A drone's left arm, a 12 mm square tube, must be held with its axis 105 mm above the floor. The leg bolts to the tube's flat front face. Take the inner of two M3 holes on the tube's axis as datum; the other is 19 mm further out. The foot should touch the floor 40 to 50 mm outboard of the datum.

An electronic unit lies on top of the tube, so don't rise above the tube's top face, 6 mm above its axis. In a hard landing the foot sees an estimated 80 N upward and, at the same time, 30 N square to the tube's front face. The aircraft is weight-critical. Make 100 a year.

A flat blade is the lightest leg and needs only a laser cut and two countersinks. Buckling chooses the material. With 10 mm mean width, 2.5 mm thickness and 100 mm length, a free-footed blade holds about 220 N in aluminium but only 8 N in polycarbonate. So it is 6061-T6, 2.5 mm thick.

The blade widens upward from its small foot, because bending grows that way. The highest stress comes 78 mm up, where it is about 17 mm wide: 30 N across makes 30 x 78 / 17.7 = 132 MPa. The foot's offset adds twist and the upward push adds bending, so I expect yield near 40 N; a drop test must confirm it.

At the top the blade turns along the tube through wide radii and covers both bolts. It ends level with the tube's top face. The holes are countersunk for M3 heads, 1.8 mm deep.

CAD program (CadQuery, mm):

```python
"""Left front leg, drawn flat with its countersunk face on top.

The origin is on the floor at the toe's end, x runs outboard along the tube and y up. The datum hole is at x = -48.2, y = 105.
"""

import cadquery as cq

TUBE = 12
PLATE = 2.5
M3_HOLE = 3.2
M3_SINK = 6.8  # countersink for an ISO 10642 head
BOLT_PITCH = 19
AXIS_Z = 105
TUBE_TOP, TUBE_BOTTOM = AXIS_Z + TUBE / 2, AXIS_Z - TUBE / 2
LEG_BOTTOM = TUBE_BOTTOM + 0.3
FRONT_LEG = [(-0.5, 0, 2.5), (6, 0, 2.5), (33, AXIS_Z - 27, 30), (50, LEG_BOTTOM, 12), (79, LEG_BOTTOM, 1), (79, AXIS_Z + 4.5, 1), (51, TUBE_TOP, 2),
             (43.5, TUBE_TOP, 2), (23, AXIS_Z + 5.2, 3), (13, AXIS_Z - 40, 30)]
LEG_TOES = (124.2, 124.2 + BOLT_PITCH)  # along the left and the right arm, from the point where the arms' axes meet
ARM_LEG_BOLTS = (76, 76 + BOLT_PITCH)  # along either arm, from the same point


def rounded_outline(corners):
    """A closed outline through corners (x, y, radius)."""
    points = [c[:2] for c in corners]
    sketch = cq.Sketch().polygon(points + points[:1])
    for x, y, radius in corners:
        sketch = sketch.reset().vertices(cq.selectors.NearestToPointSelector((x, y, 0))).fillet(radius)
    return sketch.reset()


hand = -1
toe = LEG_TOES[0]

result = (
    cq.Workplane("XY")
    .placeSketch(rounded_outline([(hand * s, z, radius) for s, z, radius in FRONT_LEG][::hand]))
    .extrude(PLATE)
    .faces(">Z")
    .workplane(origin=(0, 0, 0))
    .pushPoints([(hand * (toe - u), AXIS_Z) for u in ARM_LEG_BOLTS])
    .cskHole(M3_HOLE, M3_SINK, 90)
)
```
